A pH meter and its stirrer are sold as one set, in two housings side by side. Something underneath must make them one, yet let the buyer swap a failed stirrer. Datum: the middle of the gap between the housings, halfway along the fixing points.
- The housings are 164.5 mm wide and stand 0.5 mm apart.
- A common recess in their undersides measures 220.6 x 66.6 mm and is 2 mm deep.
- Bosses for 2.9 mm screws open into it at (±55, ±17) mm.
- The undersides are 3 mm above the bench, and the screw heads are 2.4 mm high.
- Someone will lift the set by one housing. Allow 15 N for the other one, acting 82.5 mm from the gap.
- Liquid runs under the housings and may stay there.
- 3,000 sets a year, one piece in each.

Lifting the set by one housing decides the strength. The bending moment peaks at the screws of the housing in the hand, 55 mm beyond the gap: 15 x (82.5 + 55) = 2,060 N mm. There the holes leave 59.4 mm of width, so a 2 mm plate sees 2,060 / (59.4 x 2² / 6) = 52 MPa. Stainless 304 bears about four times that. At 1 mm the stress would be 208 MPa, about where it starts to yield.

I choose 304 because spills can lie under the housings, and the cut edges stay bare. The plate is laser-cut, 220 x 66 mm with 4 mm corners, and needs no bending.

It fills the recess and lies flush, with 0.3 mm of play all round. The screw heads then clear the bench by 0.6 mm. Four 3.3 mm holes match the bosses, two to a housing, so two screws free the stirrer while the plate stays on the meter.

CAD program (CadQuery, mm):

```python
"""Joining plate."""

import cadquery as cq

PLATE_W = 220
PLATE_D = 66
PLATE_T = 2
PLATE_PITCH = (110, 34)
PLATE_HOLE_D = 3.3
radius = 4

result = (
    cq.Workplane("XY")
    .box(PLATE_W, PLATE_D, PLATE_T, centered=(True, True, False))
    .edges("|Z")
    .fillet(radius)
    .faces(">Z")
    .workplane(origin=(0, 0, PLATE_T))
    .rarray(*PLATE_PITCH, 2, 2)
    .hole(PLATE_HOLE_D)
)
```
